In the lift of a small tipping trailer, steel links 3 mm thick with 5.2 mm eyes meet at a knee. Measured from the middle plane, one pair of links lies 6.8 to 9.8 mm out on each side and the other pair 10 to 13 mm. Between them sits a roller 13.2 mm long with the same bore, which lifts the body. This part joins them and lets them swing; it also joins the outer pair to a sliding block 19.4 mm wide. Each link pushes with 140 N, or 320 N if the whole load lies at the front, at 21 degrees to the level. At full tip, with the load spread or slid back, the links stand at 84 degrees, and the outer ones carry up to 240 N each, against 185 N the other way in the inner ones. Stiffeners leave 15.5 mm free on each side. Sand and water get there, and it must come apart for service. Ten a year.

The eyes fix the diameter at 5 mm, so I check whether that is enough. At 320 N a link, the vertical forces bend the middle of the pin with 1.5 N m if the roller presses evenly, and the opposed horizontal ones with 1.0 N m. Together that is 1.8 N m, and 1,800 / 12.3 mm³ = 147 MPa. The sliding block bends its pin more: if it presses evenly over its 19.4 mm, 320 N x 6.65 mm = 2.1 N m, or 173 MPa. Full tip gives less, about 1.1 N m at the knee and 1.6 N m in the block. Stainless 303 yields at about 240 MPa, turns well and needs no coating in wet sand.

A head on one end and a clip on the other would do, but two E-clips let me use plain bright bar and pull the pin from either side, once it is clear of the stiffeners. The grooves are 3.2 mm in diameter and 0.65 mm wide, to DIN 6799. They start 13.2 mm from the middle, 0.2 mm outside the outer links, so the thin section carries no link force.

Beyond the start of each groove 1.8 mm of pin remains. That makes it 30 mm long, and it passes between the stiffeners with 0.5 mm to spare at each end. There it can't be drawn sideways: for service, prop up the empty body, unscrew the roller's rail from its floor and wind the lift down until the knee is below the stiffeners.

CAD program (CadQuery, mm):

```python
"""Link pin, drawn upright: z runs across the trailer, from the middle plane."""

import cadquery as cq

SIDES = (-1, 1)  # left, right
PLAY = 0.2  # between inner and outer link, and between outer link and clip
RUN = 0.3  # between the roller's rail and the inner links
EDGE = 0.3
LINK_T = 3
LINK_PIN_D = 5
RAIL_HALF = 6.5
REAR_LINK_X = RAIL_HALF + RUN
FRONT_LINK_X = REAR_LINK_X + LINK_T + PLAY
CLIP_GROOVE_D = 3.2
CLIP_GROOVE_W = 0.65
PIN_TAIL = 1.8
LINK_PIN_GRIP = FRONT_LINK_X + LINK_T + PLAY

grip = LINK_PIN_GRIP

pin = (
    cq.Workplane("XY")
    .circle(LINK_PIN_D / 2)
    .extrude(grip + PIN_TAIL, both=True)
    .faces("<Z or >Z")
    .edges()
    .chamfer(EDGE)
)

for k in SIDES:
    groove = (
        cq.Workplane("XY", origin=(0, 0, k * (grip + CLIP_GROOVE_W / 2)))
        .circle(LINK_PIN_D)
        .circle(CLIP_GROOVE_D / 2)
        .extrude(CLIP_GROOVE_W / 2, both=True)
    )
    pin = pin.cut(groove)

result = pin
```
